This shaft carries a 70 W motor's rotor and drives a belt pulley. Datum: mounting face, z rearward.

- Pulley: 6 h6, standing out 20 mm, 5.5 mm over a flat 15 mm long from the tip.
- Front bearing: bore 6 mm, z 0 to 5, inner ring 8.2 mm outside. Rear: bore 5 mm, z 33.9 to 37.9, inner ring 7.6 mm. Both are pressed on; 17 N preload pushes the shaft forward.
- Rotor: an end plate with 7.7 mm bore, z 8.4 to 8.7, then sheets with 7.5 mm bore and a magnet up to z 32.7. They slide on from behind and need a stop in front. A 13 mm bore surrounds the shaft up to z 7.8.
- Sensor magnet holder: a stem 2.95 mm thick and 3 mm long enters the rear end, which lies at z 38.7.

Loads: 50 N sideways at z −10, 0.33 N m, 4,000 r/min. 1,800 a year.

Pulley screws and bearing fits both want a hard, accurate surface. Stainless 420 is turned with stock on the journals, the flat is milled, then the shaft is hardened and ground. A 60° centre in the tip serves the grinding.

Diameters step up from both ends towards a collar of 8.6 mm, whose rear face at z 8.4 stops the rotor. Behind it a straight knurl of 7.56 mm grips the 7.5 mm sheets and still passes the end plate.

The bearing shoulders are 7.4 and 6.8 mm, smaller than the inner rings, so they cannot touch the shields. Both journals are 0.004 mm over nominal for a light press.

Grinding reliefs are 1 mm wide and 0.15 mm deep. The front one, 5.7 mm thick, is the weakest loaded section: 597 N mm / 18.2 mm³ = 33 MPa, little for hardened steel.

The rear end has a 3 mm bore, 3.5 mm deep, for the stem, with 1 mm of wall round it.

The part in FreeCAD (millimetres):

```python
"""Shaft."""

import math
import FreeCAD as App
import Part
from FreeCAD import Vector

SHEET, STATOR_SHEETS = 0.35, 82
STACK = SHEET * STATOR_SHEETS
FLANGE_T = 6.3
SPIGOT_H = 1.5
LEAD_IN = 0.3
FRONT_BEARING = (6, 13, 5, 8.2)  # 686ZZ
REAR_BEARING = (5, 13, 4, 7.6)  # 695ZZ
HOUSING_Z = FLANGE_T + STACK
REAR_BEARING_S = -1.1
CORE_BORE = 7.5
MAGNET_L = 24
END_PLATE, FRONT_CLEAR = (7.7, 21.2, 0.3), 0.6  # the rotor clears the front spigot by this, and the rear one by 0.8
END_PLATE_Z = FLANGE_T + SPIGOT_H + FRONT_CLEAR
ROTOR_Z = END_PLATE_Z + END_PLATE[2]
SHAFT_D, SHAFT_OUT, FLAT, FLAT_L = 6, 20, 5.5, 15  # h6
TIP_CHAMFER, TIP_HOLE, TIP_CONE, TIP_DEPTH = (0.3, 1), 2, 2.8, 4
SHOULDER_D, COLLAR_D, COLLAR_L, KNURL_D = 7.4, 8.6, 1.5, CORE_BORE + 0.06  # the core sits on a straight knurl
BEARING_PRESS, JOURNAL_LEAD = 0.004, 1  # k5 under both inner rings
FRONT_JOURNAL, REAR_JOURNAL = FRONT_BEARING[0] + BEARING_PRESS, REAR_BEARING[0] + BEARING_PRESS
FRONT_SHOULDER = FRONT_BEARING[2]
REAR_SHOULDER = HOUSING_Z + REAR_BEARING_S
SHAFT_END = REAR_SHOULDER + REAR_BEARING[2] + 0.8
RELIEF_W, RELIEF_DEPTH = 1, 0.15  # run-outs for the grinding wheel
STEM_D = 3
STEM_SEAT = 3.5
STEM_DRILL = 2.8
STEM_DRILL_DEPTH = 4.5


def half_section(points):
    """A (radius, z) profile, ready to revolve."""
    corners = [Vector(r, 0, z) for r, z in points]
    return Part.Face(Part.makePolygon(corners + corners[:1]))


def tube(bore, outside, length):
    return Part.makeCylinder(outside / 2, length).cut(Part.makeCylinder(bore / 2, length))


def shaft_profile():
    """The shaft's outside from its tip to its rear end, as (radius, z)."""
    out, front, rear = SHAFT_D / 2, FRONT_JOURNAL / 2, REAR_JOURNAL / 2
    core_end = ROTOR_Z + MAGNET_L
    return [
        (out - TIP_CHAMFER[0], -SHAFT_OUT), (out, TIP_CHAMFER[1] - SHAFT_OUT), (out, -JOURNAL_LEAD), (front, 0), (front, FRONT_SHOULDER),
        (SHOULDER_D / 2, FRONT_SHOULDER), (SHOULDER_D / 2, END_PLATE_Z - COLLAR_L), (COLLAR_D / 2, END_PLATE_Z - COLLAR_L), (COLLAR_D / 2, END_PLATE_Z),
        (KNURL_D / 2, END_PLATE_Z), (KNURL_D / 2, core_end), (SHOULDER_D / 2 - LEAD_IN, REAR_SHOULDER), (rear, REAR_SHOULDER),
        (rear, SHAFT_END - LEAD_IN), (rear - LEAD_IN, SHAFT_END),
    ]


point = lambda d: d / 2 / math.tan(math.radians(59))
cone = (TIP_CONE - TIP_HOLE) / 2 / math.tan(math.radians(30))
tip_hole = [(0, TIP_DEPTH + point(TIP_HOLE) - SHAFT_OUT), (TIP_HOLE / 2, TIP_DEPTH - SHAFT_OUT), (TIP_HOLE / 2, cone - SHAFT_OUT), (TIP_CONE / 2, -SHAFT_OUT)]
seat, floor = SHAFT_END - STEM_SEAT, SHAFT_END - STEM_DRILL_DEPTH
stem_hole = [(STEM_D / 2, SHAFT_END), (STEM_D / 2, seat), (STEM_DRILL / 2, seat), (STEM_DRILL / 2, floor), (0, floor - point(STEM_DRILL))]
shaft = half_section(tip_hole + shaft_profile() + stem_hole).revolve(Vector(0, 0, 0), Vector(0, 0, 1), 360)
for z, d in ((FRONT_SHOULDER - RELIEF_W, SHAFT_D), (REAR_SHOULDER, REAR_BEARING[0])):
    shaft = shaft.cut(tube(d - 2 * RELIEF_DEPTH, d + 0.1, RELIEF_W).translated(Vector(0, 0, z)))
shaft = shaft.cut(Part.makeBox(SHAFT_D, SHAFT_D, FLAT_L, Vector(-SHAFT_D / 2, SHAFT_D / 2 - FLAT - SHAFT_D, -SHAFT_OUT)))

result = shaft.removeSplitter()
Part.show(result)
```
